Second in a servo's gear train, this compound gear takes the motor's speed down 5.25 times and passes it on at 4.3:1. Heights are from the boss it rests on.
- Runs free on a fixed, hardened 1.2 mm pin
- Driven by a brass pinion: 8 teeth, module 0.3, 20°, shift +0.5, 7.5 mm away, from −0.7 to 1.1 mm
- Drives a wheel: 43 teeth, module 0.3, 20°, shift −0.23, 8 mm away, from 1.25 to 2.55 mm; this wheel passes over the lower teeth
- A fixed flat stands 6.58 mm from the pin on the motor's side; the gear drops past it
- Another gear's collar turns above, at 2.8 mm
- A fixed floor lies at −0.2 mm; a groove in it round the boss, 1.5 to 2.85 mm from the pin, goes down to −0.5 mm and clears gate scars
- 2,130 rpm free; 8.1 mN m at stall; greased
- The moulder's closest bore band is 0.065 mm
- 60,000 a year

At 2,130 rpm and only 8.1 mN m, low friction matters more than strength, so the gear is moulded in acetal.

The ratios fix 42 teeth below and 10 above. The wheel's shift of −0.5 answers the motor pinion's +0.5. Its tips reach 6.45 mm, 0.13 mm inside the fixed flat. The small pinion is shifted by +0.4 to thicken its roots, where the load is 8.1 / 1.51 = 5.4 N.

The lower wheel is 0.8 mm thick, which leaves about 0.4 mm under the wheel that passes over it. The pinion runs up to 2.65 mm, past the whole 1.3 mm face of its mate, and leaves 0.15 mm of float under the collar.

The bore is drawn at 1.23 mm. With a band of +0.04 / −0.025 it always turns on the pin, with 0.005 to 0.07 mm of play. Three gates in a ring under the web, 2.2 mm from the axis, fill the teeth evenly, and their scars pass over the groove in the floor.

CAD program (build123d, mm):

```python
"""First gear."""

import math
from build123d import *

DECK_FLOOR = 18.3  # the fixed floor under the gear; this and the GEAR heights count from the case's underside
CLEAR = 0.2
MODULES = (0.3, 0.3, 0.4, 0.6)
TEETH = ((8, 42), (10, 43), (8, 31), (9, 24))  # pinion and wheel of each stage
FACES = (0.8, 1.3, 2.4, 3.8)  # of the wheels, all of it in mesh
MOTOR_CENTRES, PIN_CENTRES, OUTPUT_CENTRES = 7.5, 8, 10  # each from the centre pin
CENTRES = (MOTOR_CENTRES, PIN_CENTRES, PIN_CENTRES, OUTPUT_CENTRES)
PRESSURE_ANGLES = (20, 20, 20, 22.5)
SHIFTS = (0.5, 0.4, 0.5, 0.35)  # the pinions' profile shift in modules
ADDENDA = ((0.85, 1), (0.95, 1), (0.85, 1), (0.95, 0.95))  # in modules, cut back for tip lands of 0.3 module
FLANK_DEPTH = 0.75  # in modules under the shifted pitch circle, where the round root begins
BACKLASHES = (0.04, 0.04, 0.03, 0.025)
END_PLAY, GEAR_GAP = 0.1, 0.4  # at each thrust face, and between gears that pass over each other
SEAT_PLAY = 0.05  # between the boss and the gear
GEAR1_Z = DECK_FLOOR + CLEAR + SEAT_PLAY  # the undersides of the teeth
GEAR2_Z = GEAR1_Z + FACES[0] + GEAR_GAP
GEAR3_Z = GEAR2_Z + FACES[1] + GEAR_GAP
THRUST_H = 0.15
PIN_D = 1.2
PIN_PLAY = 0.03
BORE_BREAK = 0.1
GEAR_BORE = PIN_D + PIN_PLAY
UP = (Align.CENTER, Align.CENTER, Align.MIN)


def polar(r, degrees):
    return r * math.cos(math.radians(degrees)), r * math.sin(math.radians(degrees))


def edges_at(builder, z):
    return builder.edges().filter_by(lambda e: abs(e.bounding_box().min.Z - z) < 1e-4 and abs(e.bounding_box().max.Z - z) < 1e-4)


def rims_at(builder, z, d):
    """The circular edges of diameter d at height z."""
    return edges_at(builder, z).filter_by(GeomType.CIRCLE).filter_by(lambda e: abs(e.radius - d / 2) < 0.04)


def involute(angle):
    return math.tan(angle) - angle


def teeth(stage, count, shift, addendum, phase):
    """An involute outline with fully round roots and a tooth at phase degrees; each gear gives half of the backlash."""
    module, alpha = MODULES[stage], math.radians(PRESSURE_ANGLES[stage])
    pitch_r = module * count / 2
    base_r, form_r, tip_r = pitch_r * math.cos(alpha), pitch_r + module * (shift - FLANK_DEPTH), pitch_r + module * (shift + addendum)
    thickness = module * (math.pi / 2 + 2 * shift * math.tan(alpha)) - BACKLASHES[stage] / 2

    def half(r):
        return math.degrees(thickness / (2 * pitch_r) + involute(alpha) - involute(math.acos(min(base_r / r, 1))))

    radii = [form_r + (tip_r - form_r) * k / 6 for k in range(7)]
    step = 360 / count
    with BuildLine() as tooth:
        for side in (-1, 1):
            flank = Spline(*[polar(r, side * half(r)) for r in radii])
        ThreePointArc(polar(tip_r, -half(tip_r)), (tip_r, 0), polar(tip_r, half(tip_r)))
        TangentArc(flank @ 0, polar(form_r, step - half(form_r)), tangent=-(flank % 0))
    with BuildSketch() as outline:
        add(Face(Wire([edge.rotate(Axis.Z, phase + k * step) for k in range(count) for edge in tooth.edges()])))
    return outline.sketch


def toward_wheel(stage):
    """The way from a stage's pinion to its wheel, in degrees: the second stage runs back toward the motor."""
    return 180 if stage == 1 else 0


def pinion_of(stage):
    return teeth(stage, TEETH[stage][0], SHIFTS[stage], ADDENDA[stage][0], toward_wheel(stage))


def wheel_of(stage):
    """The wheel has a gap toward its pinion; its shift takes up what the centre distance and the pinion leave."""
    count, both, alpha = TEETH[stage][1], sum(TEETH[stage]), math.radians(PRESSURE_ANGLES[stage])
    working = math.acos(MODULES[stage] * both / 2 * math.cos(alpha) / CENTRES[stage])
    shift = both * (involute(working) - involute(alpha)) / (2 * math.tan(alpha)) - SHIFTS[stage]
    return teeth(stage, count, shift, ADDENDA[stage][1], toward_wheel(stage) + 180 + 180 / count)


height = GEAR3_Z - THRUST_H - END_PLAY - GEAR1_Z
with BuildPart() as gear:
    extrude(wheel_of(0), amount=FACES[0])
    extrude(pinion_of(1), amount=height)
    Cylinder(GEAR_BORE / 2, height, align=UP, mode=Mode.SUBTRACT)
    chamfer(rims_at(gear, 0, GEAR_BORE), BORE_BREAK)

result = gear.part
```
